Two hip shafts of a toy robot meet in the middle of its pelvis and need a common inner bearing. Take the point where the hip axis crosses the mid-plane as zero. Each shaft is 8 mm thick from 0.4 to 5.6 mm out, then widens. They are laid in from the front, where ribs of the closing torso hold them 4.1 mm ahead of the axis. Two vertical neighbours limit the height: 7.2 mm round bosses that run front to back, 9.7 mm above and below the axis. From behind comes a 6.4 mm post with a 1.8 mm hole up its middle, which ends 7.9 mm behind the axis. A rocker turns on that post, its front face 9.75 mm behind the axis, and must not slide off. A pull on one foot presses that side's shaft upward with 110 N. The shafts swing ±15°, greased. One per robot, 100,000 a year.

The shafts come in from the front, so the bearing is an open channel, not a pair of holes. It is 8.2 mm high with a rounded floor, and its mouth flares to guide them in. The block is moulded in ABS, 10 mm wide, which ends it before the shafts widen. Each shaft then bears over 4.6 mm: 110 / (8 x 4.6) = 3 MPa.

That upward push has to reach the torso. The block is 14.8 mm high, and its top and bottom are hollowed to fit the two bosses. They take the load and also keep it from shifting sideways.

One screw through the channel's floor holds it to the post. Its head is sunk 0.3 mm below the running surface, with 1.6 mm of plastic under it. A socket in the back fits over the post's end.

The back face stops at 9.55 mm, 0.2 mm short of the rocker, so the saddle also keeps the rocker on its post.

The part in build123d (millimetres):

```python
"""Hip saddle. The inner bearing of both hip cranks. It sits between the two screw bosses of the pelvis, and keeps the rocker on its post."""

import math
from itertools import accumulate
from build123d import *

RIB_DRAFT = 0.6
FIT = 0.1  # gap round a piece that is trapped
PLAY = 0.2  # on the diameter of a moulded pivot
LEAD_IN = 0.3
CLEAR_D = 2.6
WELL_D = 4.8
WELL_BOSS_D = 7.2
SEAT = 1.6  # plastic under a screw's head
HIP = (0, 139)
HIP_INNER_D = 8
SADDLE = (5, 7.4, -2.4)  # half width, half height, y of its mouth
TORSO_SCREWS = [(0, 129.3), (0, 148.7), (-36, 190.4), (36, 190.4), (-26, 212.6), (26, 212.6)]
BALL_R = 12
ROCKER_T, ROCKER_PIN_D = 4.5, 6.4
SCREW_HEAD_H = 1.9


def along_x(u, v, h):
    return Vector(h, u, v)


def along_y(u, v, h):
    return Vector(u, h, v)


def tan(degrees):
    return math.tan(math.radians(degrees))


def box(u0, u1, v0, v1, r=0):
    return [(u0, v0, r), (u1, v0, r), (u1, v1, r), (u0, v1, r)]


def rounded_slot(half_length, half_height, at=(0, 0), r=6):
    return box(at[0] - half_length, at[0] + half_length, at[1] - half_height, at[1] + half_height, r)


def lofted(wires, ruled=False):
    """A loft whose flat faces are true planes."""
    faces = Solid.make_loft(wires, ruled).faces()
    return Solid(Shell([Face(f.outer_wire()) if f.geom_type != GeomType.PLANE and f.is_planar else f for f in faces]))


def contour(frame, points, h, inset=0, smooth=False):
    """The closed outline through points (u, v, corner radius), drawn in by inset."""
    spots = [Vector(p[0], p[1]) for p in points]
    ring = list(zip(spots[-1:] + spots[:-1], spots, spots[1:] + spots[:1]))
    turn = math.copysign(1, sum(p.cross(b).Z for _, p, b in ring))
    corners = []
    for (a, p, b), given in zip(ring, points):
        into, out = (p - a).normalized(), (b - p).normalized()
        mitre = Vector(-into.Y - out.Y, into.X + out.X) * (turn / (1 + into.dot(out)))
        p, bend = p + (mitre.normalized() if smooth else mitre) * inset, math.acos(max(-1, min(1, into.dot(out))))
        if len(given) > 2 and given[2]:
            r = max(given[2] - inset * math.copysign(1, into.cross(out).Z) * turn, 0.3)
            leg, sag = r * math.tan(bend / 2), r / math.cos(bend / 2) - r
            corners.append([p - into * leg, p + (out - into).normalized() * sag, p + out * leg])
        else:
            corners.append([p])
    corners = [[frame(q.X, q.Y, h) for q in corner] for corner in corners]
    if smooth:
        steps, spots, cut = [0, *accumulate((b - p).length for _, p, b in ring)], [c[0] for c in corners * 2], len(ring) // 2
        way = lambda k: (spots[k + 1] - spots[k - 1]).normalized()
        return Wire([Edge.make_spline(spots[a:b + 1], [way(a), way(b)], parameters=steps[a:b + 1], scale=False) for a, b in ((0, cut), (cut, len(ring)))])
    edges = []
    for corner, following in zip(corners, corners[1:] + corners[:1]):
        edges += [Edge.make_three_point_arc(*corner)] if len(corner) > 1 else []
        edges.append(Edge.make_line(corner[-1], following[0]))
    return Wire(edges)


def pad(frame, points, profile, smooth=False, ruled=True):
    """An outline raised through the steps (h, inset) of a profile."""
    return lofted([contour(frame, points, h, inset, smooth) for h, inset in profile], ruled)


def prism(frame, points, root, tip, grow=0, draft=RIB_DRAFT, smooth=False):
    """An outline that has its size at the root and narrows toward the tip."""
    return pad(frame, points, [(root, -grow), (tip, abs(tip - root) * tan(draft) - grow)], smooth)


def turned(frame, at, profile):
    """A round feature about the frame's height through at, from its steps (h, diameter)."""
    origin, axis = frame(*at, 0), frame(*at, 1) - frame(*at, 0)
    out = Plane(origin, z_dir=axis).x_dir.rotate(Axis((0, 0, 0), axis), 35)
    points = [(profile[0][0], 0), *(step for step in profile if step[1]), (profile[-1][0], 0)]
    section = Face(Wire.make_polygon([origin + axis * h + out * (d / 2) for h, d in points]))
    return Solid.revolve(section, 360, Axis(origin, axis))


def post(frame, at, root, tip, d, draft=RIB_DRAFT):
    """A boss or core pin of diameter d at its tip."""
    return turned(frame, at, [(root, d + 2 * abs(tip - root) * tan(draft)), (tip, d)])


SADDLE_SEAT = (HIP_INNER_D + PLAY) / 2 + SCREW_HEAD_H + 0.3  # y under the head of the saddle's screw


def saddle_channel():
    (wide, _, mouth), r = SADDLE, (HIP_INNER_D + PLAY) / 2
    side = [(mouth - 0.1, r + 0.6), (mouth + 0.5, r + 0.04), (r, r - 0.04, r - 0.1)]
    return prism(along_x, [*side, *((p[0], -p[1], *p[2:]) for p in reversed(side))], -wide - 1, wide + 1, draft=0)


wide, high, mouth = SADDLE
back, post_tip = BALL_R - ROCKER_T / 2 - PLAY, SADDLE_SEAT + SEAT
with BuildPart() as saddle:
    add(prism(along_y, rounded_slot(wide, high, r=0.6), mouth, back))
    add([post(along_y, (0, z - HIP[1]), back + 1, mouth - 1, WELL_BOSS_D + 0.03) for _, z in TORSO_SCREWS[:2]], mode=Mode.SUBTRACT)
    add(saddle_channel(), mode=Mode.SUBTRACT)
    socket = [(post_tip, ROCKER_PIN_D + FIT), (back - LEAD_IN, ROCKER_PIN_D + FIT + 0.03), (back + 0.1, ROCKER_PIN_D + 0.9)]
    add(turned(along_y, (0, 0), [(0, WELL_D + 0.14), (SADDLE_SEAT, WELL_D), (SADDLE_SEAT, CLEAR_D), (post_tip, CLEAR_D), *socket]), mode=Mode.SUBTRACT)

result = saddle.part
```
